- Supports the free end of a sensor slide's lead screw. The other end is held axially in its own bearings, which take all the thrust.
- Datum: the deck's top, below the screw's axis, at the near face of the end bearing; x points away from the motor.
- Screw axis: 16 mm above the deck. Bearing: 4 x 13 x 5 mm, fixed on the screw's end, at x 0 to 5.
- The bearing must be free to move along x as lengths vary and temperature runs from 15 to 35 °C.
- Deck: two M3 clearance holes at x 4, 6 mm each side of the axis, screws from below. A Ø2.5 pin, 11.25 mm to the rail's side, stands 1.5 mm high and locates the block.
- Radial load: the screw's weight, 0.03 kg x 9.81 = 0.3 N.
- Room: the moving carriage passes 10.5 mm from the axis on the rail's side; the nut comes to x -4.5.
- Yearly quantity: 150.

With 0.3 N to carry, position is all that counts here. The block is milled from 6061, and its foot and bearing seat are cut in one set-up, so the 16 mm axis height doesn't depend on a second clamping. It is black anodised.

The seat is Ø13 H7 and 5.5 mm deep for a 5 mm bearing. The outer ring can slide, with 0.5 mm free behind it. If it were held tight, any difference in length between screw and deck would load both ends of the screw. An Ø10.5 hole behind the seat leaves a ledge at the ring's edge and clears the screw's end.

The block is 8 mm thick, which puts 2.5 mm behind the seat and the same on each side of the M3 threads in the foot. These are 6.5 mm deep.

At 20 mm wide it clears the passing carriage by 0.5 mm. Its flat side is pushed against the deck's pin before the screws are tightened, and that sets the axis sideways.

The part in CadQuery (millimetres):

```python
"""Tail block. Seat of the floating bearing at the far end of the sensor's screw."""

import cadquery as cq

BOTH = (-1, 1)
PITCH = {2: 0.4, 2.5: 0.45, 3: 0.5, 4: 0.7, 5: 0.8}
LEAD_IN = 0.3
LUG_W = 20
AXIS_H = 16
DRIVE_W = 18
SCREW_BEARING = (4, 6.9, 13, 5)  # 624: bore, over the inner ring, outside, width
ABUTMENT_D = 10.5
TAIL_T = 8
TAIL_FLOAT = 0.5
TAIL_SCREW, TAIL_TAP = 6, 6.5


def drill(plane, points, d, depth):
    return plane.pushPoints(points).circle(d / 2).extrude(depth)


def tap(plane, points, d, depth, run_out=3):
    """A blind thread; its core hole goes run_out pitches deeper."""
    core = drill(plane, points, d - PITCH[d], depth + run_out * PITCH[d])
    return drill(plane, points, d, depth).union(core)


def bore(body, mouth, d, depth):
    """An H7 seat with its lead-in."""
    seat = drill(cq.Workplane("YZ", origin=mouth), [(0, 0)], d, depth)
    return body.cut(seat).faces("<X").edges("%CIRCLE").chamfer(LEAD_IN)


part = cq.Workplane("XY").box(
    TAIL_T, LUG_W, AXIS_H + DRIVE_W / 2, centered=(False, True, False)
)
part = bore(part, (0, 0, AXIS_H), SCREW_BEARING[2], SCREW_BEARING[3] + TAIL_FLOAT)
part = part.cut(
    drill(cq.Workplane("YZ", origin=(0, 0, AXIS_H)), [(0, 0)], ABUTMENT_D, TAIL_T)
)
part = part.cut(
    tap(cq.Workplane("XY"), [(TAIL_T / 2, TAIL_SCREW * s) for s in BOTH], 3, TAIL_TAP)
)

result = part
```
